The middle shell is the structural band of an egg-shaped folding quadcopter, between joints 32 and 53.5 mm above the ground on an ellipsoid 50 mm across and 64 mm tall. In its upper joint plane lie four hinge pins, 1.2 × 14 mm, on the diagonals 15.5 mm from the axis; each carries an arm 9.3 mm wide. An open arm presses outward with about 2 N, 4.5 mm below its pin, and its spring's leg bears inward 6.7 mm below the pin. The lower shell offers four windows, 4 × 1.9 mm, centred 28.2 mm up and 9.9 mm either side of centre at front and rear. A 0.8 mm circuit board hangs with its underside at 50 mm, and each motor's plug, 3.3 mm wide, must reach it from the arm's slot after the board is fitted. Screws of 1.4 mm hold the lower shell 22.3 mm to left and right of the axis, and the board and the crown above 13.5 mm to left and right. A camera barrel, 6.3 mm across, looks out at the front, 32.4 mm up; a charging socket, 5.9 × 4.5 mm, stands on the board 13.5 mm behind the axis. One aerial wire ends in the skin 20.9 mm in front of the axis, and another rises from the board into the crown. We build 100,000 a year for indoor use.

The upper joint runs through the pins' axes, so the pins can lie in half-round seats moulded without side cores. Injection-moulded ABS suits the volume; skin and deck are 0.9 mm thick.

Two blocks under each hinge give the arm upright stop faces. Their reaction is horizontal, so it doesn't pry the upper joint open. A post behind each end of the pin takes the opposite force.

A wall behind the hinge carries the spring's leg and ends in a sill at 48.3 mm. A notch in it, 4.2 mm wide and 1.3 mm deep, lets the motor's plug slide in under the fitted board.

Four tabs, 0.8 mm thick, hang into the lower shell's windows. Each bends 0.3 mm over about 3.4 mm, a strain of 1.5 × 0.8 × 0.3 / 3.4² = 3%, which ABS stands for occasional opening. Slides form the tabs above their barbs.

CAD program (CadQuery, mm):

```python
"""Middle shell."""

import math
import cadquery as cq

STATIONS = (45, 135, 225, 315)  # rear right, rear left, front left, front right
DRAFT = 0.55
SLOPE = math.tan(math.radians(DRAFT))
SHUT_OFF = 3  # the lean of a window's edge, where one half of the mould shuts on the other
SHUT_SLOPE = math.tan(math.radians(SHUT_OFF))
EGG_R, EGG_H = 25, 64
EQUATOR = EGG_H / 2
WALL = 0.9
SLOT_HALF = 5.1
LINER = 0.82  # a slot's side wall at the seam; its draft thickens it from there
ROOT_R = 0.5
LINER_HIGH = ((16.3, EQUATOR), (15.7, 38.5), (14.9, 42.4), (13, 44))
LINER_END, BAY_X, LINER_BEVEL = 6, 11.75, 0.4  # for the walls beside the battery cell: where their sketch starts, and how far in they reach once cut back; then the bevel of all the side walls
BACK_X, BACK_WALL, SILL_Z, DECK_X = 12.4, 0.95, 48.3, 10  # the wall behind a hinge, its top, and the deck's edge
JAMB_X = BACK_X - BACK_WALL - 0.1  # the side walls' ends at the sill; above it they lean inward
PLUG_WAY_W, PLUG_WAY_Z = 4.2, 47  # a notch in the sill lets the motor's plug slide under its socket once the flight board is in
LENS_HOLE, LENS_Z = 6.5, 32.4
AERIAL_Y, AERIAL_HOLE = -20.9, 1.2
WINDOW_X = 9.9
WINDOW_Z = 28.2
WINDOW_W = 4
WINDOW_H = 1.9
TAB_IN, TAB_OUT, TAB_BARB, TAB_PLAY = 23.25, 24.05, 0.35, 0.1  # a tab bends by 0.3, to 3% strain
WELL_X = 22.3
WELL_SEAT = 30.8
WELL_CORE = 12.5
DECK_OPENING, DECK_OPENING_Y = 11, -4  # for the aerial
BOARD_POSTS, BOARD_POST_D = ((-3.7, -15.5), (3.7, -15.5), (-4.3, 15.6), (4.3, 15.6)), 1.6  # they back the flight board where plugs are pushed and pulled
LIP_R, LIP_H, LIP_W = 16, 0.7, 8
PORT_W, PORT_D = 6.8, 5.4  # room for a JST PH plug
PILOT = 1.1
CLEAR = 1.6
BOSS_D = 2.8
LONG_SCREW = 8
STACK_SCREW_X = 13.5
DOWEL_D = 3
DOWEL_L = 1.2
HINGE_X = 15.5
HINGE_Z = 53.5
DECK_Z = HINGE_Z - WALL
PIN_D, PIN_L, PIN_PLAY = 1.2, 14, 0.15  # ISO 2338 dowel
SEAT_W, SEAT_HALF, SEAT_POST = 2.8, 8, (13.6, 54.3)  # a post behind each end of the pin takes the stop's reaction
STOP_X, STOP_Y, STOP_Z, STOP_BLOCK = 15, 3.3, 49.5, (16.8, 46.5)  # the open arm's tails meet two blocks under the hinge
PCB = 0.8
BOARD_Z = 50
PORT_Y = 13.5
SIDES = (1, -1)


def slot_half(z):
    return SLOT_HALF - SLOPE * abs(z - EQUATOR)


def outline(plane, *corners, offset=0.0):
    return cq.Workplane(plane).workplane(offset=offset).polyline(corners).close()


def join(bodies):
    first, *rest = bodies
    for body in rest:
        first = first.union(body)
    return first


def turn(body, angle):
    return body.rotate((0, 0, 0), (0, 0, 1), angle)


def pad(x0, x1, y0, y1, z0, z1, slopes=(SLOPE, SLOPE)):
    """A block that has these sizes at z0 and narrows toward z1, by the draft or by other slopes in x and y."""
    sizes = abs(x1 - x0), abs(y1 - y0)
    ends = [size - 2 * slope * abs(z1 - z0) for size, slope in zip(sizes, slopes)]
    return (
        cq.Workplane("XY", origin=((x0 + x1) / 2, (y0 + y1) / 2, z0))
        .rect(*sizes)
        .workplane(offset=z1 - z0)
        .rect(*ends)
        .loft(ruled=True)
    )


def boss(x, y, d, tip, root):
    """A drafted round that is d across at its tip."""
    height = root - tip
    return cq.Workplane(obj=cq.Solid.makeCone(d / 2, d / 2 + SLOPE * height, height, cq.Vector(x, y, tip), cq.Vector(0, 0, 1)))


def at_stations(body):
    return join([turn(body, angle) for angle in STATIONS])


def egg(inset, z0, z1):
    """The egg, or a body that far inside its skin, between two heights."""
    a, b = EGG_R - inset, EQUATOR - inset
    low, high = (math.asin((z - EQUATOR) / b) for z in (z0, z1))
    body = (
        cq.Workplane("XZ")
        .moveTo(a * math.cos(low), z0)
        .ellipseArc(a, b, math.degrees(low), math.degrees(high))
        .lineTo(0, z1)
        .lineTo(0, z0)
        .close()
        .revolve(360, (0, 0, 0), (0, 1, 0))
    )
    return turn(body, STATIONS[0])


def pin_room():
    length = PIN_L + 2 * PIN_PLAY
    return cq.Workplane("XZ", origin=(HINGE_X, length / 2, HINGE_Z)).circle((PIN_D + PIN_PLAY / 3) / 2).extrude(length)


def lens_room():
    return cq.Workplane("XZ", origin=(0, 2 - EGG_R, LENS_Z)).circle(LENS_HOLE / 2).extrude(3)


def slot():
    """An arm's slot from the seam to its top."""
    past, end = EQUATOR - 1, HINGE_Z + 1
    return outline(
        "YZ",
        (-SLOT_HALF - SLOPE, past),
        (SLOT_HALF + SLOPE, past),
        (slot_half(end), end),
        (-slot_half(end), end),
        offset=BACK_X,
    ).extrude(EGG_R + 1 - BACK_X)


def hinge_room():
    """The slot above the sill, where the arm's root and tails turn; it is drafted the other way."""
    low, top = slot_half(SILL_Z), HINGE_Z + 1
    high = low + SLOPE * (top - SILL_Z)
    return outline("YZ", (-low, SILL_Z), (low, SILL_Z), (high, top), (-high, top), offset=DECK_X).extrude(EGG_R + 1 - DECK_X)


def jamb(z):
    """A point on the end of a side wall, above the sill."""
    return JAMB_X - SHUT_SLOPE * (z - SILL_Z), z


def plug_way():
    """The notch in the sill, beside the spring's leg; it widens upward for the mould's shut-off."""
    return pad(jamb(PLUG_WAY_Z)[0], BACK_X + 0.1, -PLUG_WAY_W / 2, PLUG_WAY_W / 2, PLUG_WAY_Z, SILL_Z + 1, (-SHUT_SLOPE, -SHUT_SLOPE))


def liners(edge, *ends, sides=SIDES):
    """A slot's side walls, from the seam to the last of the points (x, z) on their inner end. Their free inner edge is bevelled, to turn an outgoing blade into the slot."""
    (x0, z0), end = ends[0], ends[-1][1]
    back, lean = SLOT_HALF + LINER, SLOPE * abs(end - EQUATOR)
    cut_back = cq.Workplane("XZ").spline(edge).lineTo(0, edge[-1][1]).lineTo(0, EQUATOR).close().val()
    blank = outline(
        "XZ",
        (x0 + SLOPE * abs(z0 - EQUATOR), EQUATOR),
        *ends,
        (EGG_R, end),
        (EGG_R, EQUATOR),
        offset=-2 * back,
    ).extrude(4 * back)
    blank = blank.cut(cq.Solid.extrudeLinear(cut_back.translate(cq.Vector(0, 2 * back, 0)), [], cq.Vector(0, -4 * back, 0)))
    walls = []
    for side in sides:
        slab = outline(
            "YZ",
            (side * SLOT_HALF, EQUATOR),
            (side * back, EQUATOR),
            (side * (back + lean), end),
            (side * slot_half(end), end),
        ).extrude(EGG_R + 1)
        start = cut_back.translate(cq.Vector(-LINER_BEVEL, side * (SLOT_HALF + 2 * LINER_BEVEL), 0))
        bevel = cq.Solid.extrudeLinear(start, [], cq.Vector(1, -side, 0).normalized() * 2)
        walls.append(blank.intersect(slab).cut(bevel))
    return join(walls)


def bay_walls(end):
    """The two walls beside the cell run further in."""
    edge = ((BAY_X, EQUATOR), (BAY_X - 2 * SLOPE * abs(end - EQUATOR), end))
    return join([turn(liners(edge, (LINER_END, end), sides=[side]), angle) for angle, side in zip(STATIONS, SIDES)])


def inside_skin(edge):
    """Whether an edge lies on the inner face of the skin."""
    x, y, z = edge.positionAt(0.5).toTuple()
    return math.isclose(math.hypot(math.hypot(x, y) / (EGG_R - WALL), (z - EQUATOR) / (EQUATOR - WALL)), 1, abs_tol=0.001)


def wall_root(edge):
    """Whether an edge is an inside corner where the back of a slot's wall meets the skin."""
    return abs(edge.endPoint().z - edge.startPoint().z) > EQUATOR / 2 and inside_skin(edge)


def side_pair(corners, y0, y1):
    """A section in the slot's middle plane, drawn out on both sides from y0 to y1."""
    return outline("XZ", *corners, offset=y0).extrude(y1 - y0).mirror("XZ", union=True)


BARB_TOP = WINDOW_Z + WINDOW_H / 2 - TAB_PLAY / 2
BARB_CREST = BARB_TOP - 0.5


def snap_tabs():
    """Four tabs that hang inside the lower shell, each with a barb that fills its window. The barbs' sloping backs let the halves part again."""
    low, half, root = WINDOW_Z - WINDOW_H / 2 + TAB_PLAY, WINDOW_W / 2 - TAB_PLAY, EQUATOR + 9
    ring = outline(
        "XZ",
        (TAB_IN, low),
        (TAB_OUT - 0.05, low),
        (TAB_OUT + TAB_BARB, low + 0.8),
        (TAB_OUT + TAB_BARB, BARB_CREST),
        (TAB_OUT, BARB_TOP),
        (TAB_OUT, EQUATOR),
        (TAB_OUT + 0.35, EQUATOR + 0.5),
        (TAB_IN + 0.2, root),
        (TAB_IN - SLOPE * (root - low), root),
    ).revolve(360, (0, 0, 0), (0, 1, 0))
    lean = SLOPE * (root - WINDOW_Z)
    strips = [pad(x - half - lean, x + half + lean, -2 * EGG_R, 2 * EGG_R, root, low - 1) for x in (-WINDOW_X, WINDOW_X)]
    clear = SLOT_HALF + LINER + 0.5  # a bent tab keeps off the slot's wall
    return ring.intersect(join(strips)).cut(at_stations(pad(BACK_X, EGG_R + 1, -clear, clear, low - 1, root + 1)))


def port_room(z0, z1):
    """The way to the charging socket, through deck and crown."""
    return cq.Workplane("XY", origin=(0, PORT_Y, z0)).rect(PORT_W, PORT_D).extrude(z1 - z0).edges("|Z").fillet(0.8)


def stop_blocks():
    """The two blocks under a hinge. The open arm's tails meet their upright faces, so that the stop's force doesn't lift the pin or the crown; only the rotor's thrust does."""
    nose, foot = STOP_BLOCK
    section = (
        (BACK_X - 0.3, foot),
        (nose, foot),
        (nose, SILL_Z),
        (STOP_X + 0.7, STOP_Z),
        (STOP_X, STOP_Z),
        (STOP_X, SILL_Z),
        (BACK_X - 0.3, SILL_Z),
    )
    return side_pair(section, STOP_Y, SLOT_HALF + 0.3).edges("|Y").edges(">X").edges("<Z").fillet(0.8)


back, top = SEAT_POST
face = HINGE_X - PIN_D / 2 - PIN_PLAY / 5
post = ((back, DECK_Z + 0.3), (face, DECK_Z + 0.3), (face, top - 0.4), (face - 0.3, top), (back, top))

hollow = egg(WALL, EQUATOR / 2, DECK_Z)
mid_skin = egg(WALL / 2, EQUATOR / 2, HINGE_Z)

walls = (
    at_stations(liners(LINER_HIGH, jamb(SILL_Z), jamb(HINGE_Z)))
    .union(bay_walls(LINER_HIGH[-1][1]))
    .intersect(mid_skin)
)

station = pad(BACK_X - BACK_WALL, BACK_X + 0.02, -SLOT_HALF - 0.3, SLOT_HALF + 0.3, SILL_Z, LINER_HIGH[-1][1])  # the motor's leads pass over this wall
for side in SIDES:
    station = station.union(pad(HINGE_X - SEAT_W / 2, EGG_R, side * (SLOT_HALF + 0.2), side * SEAT_HALF, HINGE_Z, DECK_Z - WALL))

inside = at_stations(station)
for side in SIDES:
    dowel = (
        cq.Workplane("XY", origin=(side * STACK_SCREW_X, 0, BOARD_Z + PCB - DOWEL_L))
        .circle(DOWEL_D / 2)
        .extrude(DOWEL_L)
        .faces("<Z")
        .edges()
        .chamfer(0.25)
    )
    inside = (
        inside.union(boss(side * WELL_X, 0, BOSS_D, EQUATOR, 48))
        .union(pad(side * WELL_X, side * (EGG_R + 1), -BOSS_D / 2 - 0.12, BOSS_D / 2 + 0.12, 48, EQUATOR))
        .union(boss(side * STACK_SCREW_X, 0, DOWEL_D + 1.2, BOARD_Z + PCB, HINGE_Z))
        .union(dowel)
    )
for x, y in BOARD_POSTS:
    inside = inside.union(boss(x, y, BOARD_POST_D, BOARD_Z + PCB + 0.1, HINGE_Z))
inside = inside.intersect(mid_skin)

# the shell screws' holes run on under the skin, so that their bosses don't sink it
cores = (
    cq.Workplane("XY", origin=(0, 0, WELL_SEAT))
    .pushPoints([(-WELL_X, 0), (WELL_X, 0)])
    .circle(PILOT / 2)
    .extrude(WELL_CORE)
    .intersect(hollow)
)

lip_plan = (
    cq.Workplane("XY")
    .rect(2 * EGG_R, LIP_W)
    .extrude(EGG_H)
    .union(cq.Workplane("XY", origin=(0, -EGG_R / 2, 0)).rect(LIP_W, EGG_R).extrude(EGG_H))
)
lip = (
    outline(
        "XZ",
        (LIP_R, DECK_Z + 0.4),
        (LIP_R + 1.25, DECK_Z + 0.4),
        (LIP_R + 1.25, HINGE_Z),
        (LIP_R + 0.7, HINGE_Z + LIP_H),
        (LIP_R, HINGE_Z + LIP_H),
    )
    .revolve(360, (0, 0, 0), (0, 1, 0))
    .intersect(lip_plan)
)

shell = egg(0, EQUATOR, HINGE_Z).cut(hollow).cut(at_stations(slot())).union(walls)
shell = shell.edges().filter(wall_root).fillet(ROOT_R)
shell = shell.union(inside).union(snap_tabs()).union(lip)
shell = shell.cut(at_stations(hinge_room())).cut(at_stations(plug_way()))
shell = shell.union(at_stations(stop_blocks())).union(at_stations(side_pair(post, SLOT_HALF, PIN_L / 2)))
shell = (
    shell.cut(lens_room())
    .cut(port_room(DECK_Z - 0.1, HINGE_Z + 1))
    .cut(cores)
    .cut(at_stations(pin_room()))
    .cut(cq.Workplane("XY", origin=(0, DECK_OPENING_Y, HINGE_Z - 1.5)).circle(DECK_OPENING / 2).extrude(3))
    .cut(cq.Workplane("XY", origin=(0, AERIAL_Y, 44)).circle(AERIAL_HOLE / 2).extrude(10))
    .cut(
        cq.Workplane("XY", origin=(0, 0, HINGE_Z - (LONG_SCREW + 1) / 2))
        .pushPoints([(-STACK_SCREW_X, 0), (STACK_SCREW_X, 0)])
        .circle(CLEAR / 2)
        .extrude(LONG_SCREW + 1)
    )
)

result = shell
```
